The neck joins a toy-robot camera's head to its turntable, lets the head tilt from 15° down to 30° up, and leads the wiring through; 60,000 a year. From the turntable's axis and top face (y back, z up, mm), its socket is 9 deep, wrapped round a Ø12.7 circle on the axis and a Ø11.5 circle at y 7, with Ø2.9 screw holes at (±3, −0.8) and a Ø8.6 wiring hole at y 6 through its 3 mm floor. The head hangs on two Ø7.2 bushes, x 6 to 15 each side, on the tilt axis at y −4.2, z 23; its 17-tooth pinion, module 0.8, sits 27.35 above that axis on the midplane and turns with the head, as does a Ø5.6 stop spacer at radius 15, which must meet the neck at 30° up. Its lower end passes a slot 13 wide, and the harness is Ø3.4 with plugs 6 × 2.8. The head brings 100 N down at y −22 to 32 and 2 N m of side bending.

Post, trunnions and gear sector in one moulding need no joints between them, and PC-ABS has the toughness for a part this slim. The post is 11 mm across, to pass the slot, and stands at y 7 over the wiring hole. Its bore is 7.4 mm at the top and about 8 mm at the root, which passes the plugs at 6.6 mm corner to corner. The root's section modulus is 95 mm³; 100 N at 29 mm gives 31 MPa.

A bridge carries the 7 mm trunnions forward to the tilt axis. The pinion's distance suits a 51-tooth gear with 0.15 mm to spare, of which the head's sag in its bushes takes 0.1. Nine teeth's worth, 63.5°, covers the 45° of travel, and the sector's front edge is the stop for the spacer. 100 N at y 32 presses the spacer on it with 100 × 36.2 / 14.7 = 246 N, and at 11.6 mm from the web's root, 9.2 mm long at the knuckle, this would make about 71 MPa in a web as thin as the teeth, 3 mm, where PC-ABS yields at about 55. So the web is 6 mm thick from the knuckle up to 10 mm from the tilt axis, which brings the root to 36 MPa; where it thins to 3 mm, it bears about 28 MPa. The thick part ends 2.2 mm short of the spacer.

The harness leaves by a notch in the post's left side, away from the teeth. Two 2.6 × 10 mm screws hold the keyed foot from below.

CAD program (build123d, mm):

```python
"""Neck. The hollow post, with the trunnions and the toothed sector that the head climbs on.
z is measured from the ground: the turntable's top face is at z 96, with a dish 0.4 deep round the post."""

import math
from build123d import *

TILT = 30
WALL = 1.8
DRAFT = 0.6
SLOPE = math.tan(math.radians(DRAFT))
FIT = 0.1
LEAD_IN = 0.3
LARGE = dict(d=2.6, pilot=2.05, clear=2.9, boss=5.4, well=5.4)
TORSO_TOP = 96
DISH = 0.4
MODULE, PRESSURE, BACKLASH, DEDENDUM = 0.8, 20, 0.2, 1.4  # the dedendum in modules, deep as moulded teeth have it
SECTOR_TEETH = 51
NECK_D, NECK_Y, NECK_BORE, NECK_TOP = 11, 7, 7.4, 122.2
NECK_KEY_D = 12.4
NECK_Z = 87
NECK_SCREWS = [(3, -0.8), (-3, -0.8)]
NECK_CORE = (0, -3.5)
OUTLET_Z, OUTLET_W = 118.5, 4.4  # the harness leaves by this notch in the post's left side, away from the gears
PIVOT_Y, PIVOT_Z = -4.2, 119
KNUCKLE_D, KNUCKLE_W, TRUNNION_D, TRUNNION_W, TRUNNION_BORE = 10, 11.6, 7, 30, 3.6
BRIDGE_W, BRIDGE_LOW, BRIDGE_POCKET = 10, -8, (0.7, 118, 2, 7.4)  # the bridge's foot below the tilt axis; its pocket's y, z, width and height
SECTOR_T, SECTOR_COUNT, SECTOR_STEP = 3, 9, 360 / SECTOR_TEETH
WEB_T, WEB_R = 6, 10  # the sector's thick root, and how far from the tilt axis it ends, clear of what swings with the head
SECTOR_FROM = 90 - TILT - 1.5 * SECTOR_STEP
SECTOR_TO = SECTOR_FROM + SECTOR_COUNT * SECTOR_STEP
CUT = Mode.SUBTRACT


def polar(r, degrees):
    return r * math.cos(math.radians(degrees)), r * math.sin(math.radians(degrees))


def rod(start, end, d, d_end=None):
    way = Vector(end) - Vector(start)
    plane = Plane(start, z_dir=way)
    return Solid.make_cone(d / 2, d_end / 2, way.length, plane) if d_end else Solid.make_cylinder(d / 2, way.length, plane)


def taper(root, tip, d):
    """A drafted round, d across at its tip."""
    return rod(root, tip, d + 2 * SLOPE * (Vector(tip) - Vector(root)).length, d)


def post(root, tip, d, mode=Mode.ADD):
    add(taper(root, tip, d), mode=mode)


def pilot(mouth, end, screw):
    """The drafted hole that a tapping screw forms its thread in."""
    d, depth = screw["pilot"] + 0.05, Vector(end) - Vector(mouth)
    return rod(mouth, end, d, d - 2 * SLOPE * depth.length) + rod(mouth, Vector(mouth) + depth.normalized() * (LEAD_IN + 0.1), d + 2 * LEAD_IN, d - 0.2)


def block(plane, w, d, r, height, edge=0):
    """A drafted box with round corners that stands on the plane."""
    with BuildPart() as part:
        with BuildSketch(plane):
            RectangleRounded(w, d, r)
        extrude(amount=height, taper=DRAFT)
        if edge:
            fillet(part.faces().sort_by(Axis(plane.origin, plane.z_dir))[-1].edges(), edge)
    return part.part


def upward(z, x=0, y=0):
    return Plane((x, y, z), x_dir=(1, 0, 0), z_dir=(0, 0, 1))


def outward(x, z=0):
    """The plane through x on which a sketch's x and y are y and z."""
    return Plane((x, 0, z), x_dir=(0, 1, 0), z_dir=(1, 0, 0))


def hull(circles):
    """The outline that a band takes round circles (x, y, r), which are given counter-clockwise."""
    normals = []
    for (x0, y0, r0), (x1, y1, r1) in zip(circles, circles[1:] + circles[:1]):
        normals.append(math.degrees(math.atan2(y1 - y0, x1 - x0) - math.acos((r0 - r1) / math.hypot(x1 - x0, y1 - y0))))
    arcs = []
    for k, (x, y, r) in enumerate(circles):
        turn = (normals[k] - normals[k - 1]) % 360
        arcs.append([Vector(x, y) + polar(r, normals[k - 1] + f * turn) for f in (0, 0.5, 1)])
    return Face(Wire([edge for k, arc in enumerate(arcs) for edge in (Edge.make_line(arcs[k - 1][2], arc[0]), Edge.make_three_point_arc(*arc))]))


def fan(r0, r1, middle, width):
    """The part of a ring that spans width degrees."""
    inner, outer = ([polar(r, middle + f * width / 2) for f in (-1, 0, 1)] for r in (r0, r1))
    return Face(Wire([Edge.make_line(inner[0], outer[0]), Edge.make_three_point_arc(*outer), Edge.make_line(outer[2], inner[2]), Edge.make_three_point_arc(*inner[::-1])]))


def gear(teeth, phase=0):
    """An involute spur gear's outline, with a tooth at the angle phase."""
    pitch = MODULE * teeth / 2
    base, tip, root = pitch * math.cos(math.radians(PRESSURE)), pitch + MODULE, pitch - DEDENDUM * MODULE
    involute = lambda r: math.tan(math.acos(base / r)) - math.acos(base / r)
    half = lambda r: math.degrees((math.pi * MODULE - BACKLASH) / (4 * pitch) + involute(pitch) - involute(max(r, base)))
    foot, step, edges = max(base, root), 360 / teeth, []
    for k in range(teeth):
        middle = phase + k * step
        flank = lambda r, side: polar(r, middle + side * half(r))
        for side in (-1, 1):
            edges.append(Edge.make_three_point_arc(*(flank(r, side) for r in (foot, pitch, tip))))
            if foot > root:
                edges.append(Edge.make_line(flank(root, side), flank(foot, side)))
        edges.append(Edge.make_three_point_arc(flank(tip, -1), polar(tip, middle), flank(tip, 1)))
        edges.append(Edge.make_three_point_arc(flank(root, 1), polar(root, middle + step / 2), polar(root, middle + step - half(root))))
    face = Face(Wire(edges))
    return face if face.normal_at().Z > 0 else -face


def neck_key(more=0):
    """The neck's foot, which keys it to the turntable."""
    return hull([(0, 0, NECK_KEY_D / 2 + more), (0, NECK_Y, NECK_D / 2 + FIT + more)])


def neck_bore():
    return taper((0, NECK_Y, NECK_Z), (0, NECK_Y, NECK_TOP), NECK_BORE)


tip = MODULE * (SECTOR_TEETH / 2 + 1)
middle, span = (SECTOR_FROM + SECTOR_TO) / 2, SECTOR_TO - SECTOR_FROM
web = Plane((0, PIVOT_Y, PIVOT_Z), x_dir=(0, 1, 0), z_dir=(1, 0, 0))
with BuildPart() as neck:
    extrude(upward(NECK_Z) * neck_key(), TORSO_TOP - DISH - NECK_Z)
    chamfer(neck.edges().group_by(Axis.Z)[0], LEAD_IN)
    with BuildSketch(upward(TORSO_TOP - DISH, y=NECK_Y)):
        Circle(NECK_D / 2)
    extrude(amount=NECK_TOP - TORSO_TOP + DISH)
    fillet(neck.edges().group_by(Axis.Z)[-1], 1)
    with BuildSketch(web):
        add(gear(SECTOR_TEETH, 90 - TILT))
        add(fan(1, tip + 1, middle, span), mode=Mode.INTERSECT)
        root, front = NECK_Y - PIVOT_Y, NECK_Y - PIVOT_Y - NECK_BORE / 2 - 0.3
        Polygon((0, 0), (front, 0), (front, front * math.tan(math.radians(SECTOR_FROM)) + 1), align=None)  # braces the sector on the post
    extrude(amount=SECTOR_T / 2, both=True)
    with BuildSketch(web):  # thickens the sector's root, which bears the stop spacer's push on the front edge
        Polygon((0, 0), (front, 0), (front, WEB_R), polar(2 * WEB_R, SECTOR_TO), align=None)
        Circle(WEB_R, mode=Mode.INTERSECT)
    extrude(amount=WEB_T / 2, both=True)
    with BuildSketch(web):  # the bridge from the post to the knuckle
        Polygon((0, 0.2 - KNUCKLE_D / 2), (root, BRIDGE_LOW), (root, NECK_TOP - PIVOT_Z - 1), (front, NECK_TOP - PIVOT_Z + 1.2), (0, KNUCKLE_D / 2 - 0.2), align=None)
    extrude(amount=BRIDGE_W / 2, both=True, taper=DRAFT)
    with BuildSketch(upward(PIVOT_Z, y=PIVOT_Y)):  # knuckle and trunnions
        end, journal, flank = TRUNNION_W / 2, TRUNNION_D / 2, KNUCKLE_W / 2
        half = [(end, 0), (end, journal - 0.4), (end - 0.4, journal + 0.4 * SLOPE), (flank, journal + (end - flank) * SLOPE), (flank, KNUCKLE_D / 2)]
        Polygon(*half, (0, KNUCKLE_D / 2 + flank * SLOPE), *[(-x, r) for x, r in half[::-1]], align=None)
    revolve(axis=Axis((0, PIVOT_Y, PIVOT_Z), (1, 0, 0)))
    for side in (1, -1):
        post((side * end, PIVOT_Y, PIVOT_Z), (side * 0.8, PIVOT_Y, PIVOT_Z), TRUNNION_BORE, CUT)
        pocket = Plane((side * (flank + FIT), *BRIDGE_POCKET[:2]), x_dir=(0, 1, 0), z_dir=(-side, 0, 0))
        add(block(pocket, *BRIDGE_POCKET[2:], 0.8, flank - 1), mode=CUT)  # cores the bridge out
    add(neck_bore(), mode=CUT)
    extrude(outward(0) * hull([(NECK_Y, OUTLET_Z, OUTLET_W / 2), (NECK_Y, NECK_TOP + OUTLET_W, OUTLET_W / 2)]), NECK_D, taper=-DRAFT, mode=CUT)
    for x, y in NECK_SCREWS:
        add(pilot((x, y, NECK_Z), (x, y, TORSO_TOP - DISH - 1), LARGE), mode=CUT)
    post((*NECK_CORE, NECK_Z), (*NECK_CORE, TORSO_TOP - DISH - WALL), 2.2, CUT)  # cores the foot out

result = neck.part
```
